Each motor controller of a multirotor sits inside a nacelle, behind a thin side plate. This part takes its heat to the outside air, in the rotors' downwash.

Positions are from the rotor's axis (inboard negative) and up from the arm's centre plane.

- The side plate is 1.21 mm aluminium. The controller board, 2 mm thick on a 1 mm thermal pad, lies behind it, from 23.5 to 55.5 mm up. It spans −96.5 to −18.5 mm at the bottom and −119.5 to −18.5 mm at the top.
- M3 screws from inside clamp board, pad and plate to this part at −78 and −22.5 mm. A third screw at +6 mm holds only the plate. All are 39.5 mm up.
- A rail covers the plate up to 9 mm; the motor begins at 63 mm.
- It gets rained on.
- 150 a year.

The part has to lie flat on the side plate, spread heat and hold three threads. A plate of 6061-T6 does all that. It is 3.42 mm thick, laser-cut to outline, then grooved, tapped and anodised.

The outline is a parallelogram, 100 mm long and 39 mm high, from 21 to 60 mm up. It stays clear of the rail and the motor. Its ends lean 28 mm over that height, which leaves roughly a quarter of the board uncovered at the upper inboard corner. Heat from there first has to travel along the side plate.

Six grooves, 1.6 mm wide and 1.2 mm deep, run parallel to the ends. Their walls add about 18 % to the outer face: 6 × 2 × 1.2 × 48 mm on 3,900 mm². They are open at both ends, so air and water run through.

The three M3 threads fall in the ribs between grooves, where the full 3.42 mm gives nearly seven turns.

CAD program (OpenSCAD, mm):

```openscad
// Right heat sink. x runs outboard from the rotor's axis, up is -y from the arm's centre plane, and z points outward from the side plate.

$fn = 96;
eps = 0.01;

T_SINK = 3.42;
SINK_FROM = -98;
SINK_L = 100;
SINK_LEAN = 28;
SINK_LOW = 21;
SINK_HIGH = 60;
SINK_RIBS = 7;
SINK_GROOVE = 1.6;
SINK_DEPTH = 1.2;
SINK_SCREWS = [-78, -22.5, 6];
SINK_ROW = 39.5;

SINK_EDGE = [
    [SINK_FROM, SINK_LOW],
    [SINK_FROM + SINK_L, SINK_LOW],
    [SINK_FROM + SINK_L + SINK_LEAN, SINK_HIGH],
    [SINK_FROM + SINK_LEAN, SINK_HIGH]
];
SINK_GROOVES = [
    for (k = [1 : SINK_RIBS - 1])
        [for (p = [SINK_EDGE[0], SINK_EDGE[3]]) p + [k * SINK_L / SINK_RIBS, 0]]
];

// A polygon with one radius for all corners.
module outline(points, radius) {
    offset(r = radius) offset(delta = -radius) polygon(points);
}

module groove(a, b) {
    d = b - a;
    translate((a + b) / 2)
        rotate(atan2(d[1], d[0]))
            square([norm(d) + 5, SINK_GROOVE], center = true);
}

module left_heat_sink() {
    difference() {
        linear_extrude(T_SINK) outline(SINK_EDGE, 1);

        translate([0, 0, T_SINK - SINK_DEPTH])
            linear_extrude(SINK_DEPTH + eps)
                for (g = SINK_GROOVES) groove(g[0], g[1]);

        for (x = SINK_SCREWS)
            translate([x, SINK_ROW, -eps])
                cylinder(d = 3, h = T_SINK + 2 * eps);
    }
}

mirror([0, 1, 0]) left_heat_sink();
```
